A pair of spur gears in a robot's wrist runs in semi-fluid grease behind a flat rim, and needs a lid that can be taken off for service, 300 a year. The rim's outline is two arcs of 79 mm radius, centred at x 0 and 84 mm; inside it lie round gear rooms, 118 mm across at x 0 and 102 mm at x 102. Eight M5 threads stand at x −62 and 146, y ±34, and at x 11 and 73, y ±64. A 0.5 mm gasket lies on the rim, and the shafts' ends stop 2 mm below it, the gears 6 mm. Either room needs an M8 × 1 grease plug with 8 mm of thread under a collar 12 mm across and 3 mm high. The lid swings with the wrist among fixtures, so nothing should catch.

The shafts stop below the rim, so the lid can be flat inside. I mill it from 6061-T6 plate, which needs no mould and adds little weight at the end of the arm.

Its outline follows the rim, 242 × 158 mm. The thickness is 8 mm, for two reasons. The M5 heads sink 5 mm and lie flush, with 3 mm left under them. The plugs' collars sink 3 mm, which leaves 5 mm of thread in the lid to hold them.

The two plug holes lie on the long axis, at x −35 and 119, one over each room. Grease can go in at one and out at the other.

The outer edge is rounded to 3 mm so that it does not catch. On a plain face the plugs' collars would stand 3 mm proud and catch too, so each plug hole has a seat 13 mm across and 3 mm deep. The plugs then reach 3 mm inside, still 3.5 mm clear of the gears, and pass at least 3 mm beside the 20 mm shafts. The outside is otherwise flat, since any boss would be one more step to catch on. The lid is painted.

The model, in OpenSCAD:

```openscad
// Wrist cover.

$fn = 96;

eps = 0.01;

CLEAR_5 = 5.5;  // clearance hole for M5
SMALL_PLUG_D = 8;
COVER_THICK = 8;
COVER_R = 79;
COVER_SPAN = 84;
COVER_FILLET = 3;
COVER_SCREWS = concat(corners(104, 34, [COVER_SPAN / 2, 0]), corners(31, 64, [COVER_SPAN / 2, 0]));
COVER_BOLT_SINK = [9.5, 5];  // diameter, depth
COVER_PORTS = ring(77, 2, 0, [COVER_SPAN / 2, 0]);
COVER_PORT_SINK = [13, 3];  // the plugs' collars lie flush

function ring(radius, count, start = 0, centre = [0, 0]) =
    [for (k = [0 : count - 1])
        let (angle = start + 360 * k / count)
        centre + radius * [cos(angle), sin(angle)]];

function corners(u, v, centre = [0, 0]) =
    [for (s = [[1, 1], [-1, 1], [-1, -1], [1, -1]]) centre + [s[0] * u, s[1] * v]];

// A disc with its top edge rounded.
module rounded_disc(r, h, fillet) {
    rotate_extrude($fn = 360)
        polygon(concat(
            [[0, 0], [r, 0]],
            [for (i = [0 : 24])
                let (a = 90 * i / 24)
                [r - fillet + fillet * cos(a), h - fillet + fillet * sin(a)]],
            [[0, h]]
        ));
}

// Through holes, sunk from the top: sink is [diameter, depth].
module drill(points, d, sink) {
    for (p = points)
        translate([p[0], p[1], 0]) {
            translate([0, 0, -eps])
                cylinder(d = d, h = COVER_THICK + 2 * eps);
            translate([0, 0, COVER_THICK - sink[1]])
                cylinder(d = sink[0], h = sink[1] + eps);
        }
}

module cover() {
    difference() {
        hull()
            for (x = [0, COVER_SPAN])
                translate([x, 0, 0])
                    rounded_disc(COVER_R, COVER_THICK, COVER_FILLET);
        drill(COVER_SCREWS, CLEAR_5, COVER_BOLT_SINK);
        drill(COVER_PORTS, SMALL_PLUG_D, COVER_PORT_SINK);
    }
}

cover();
```
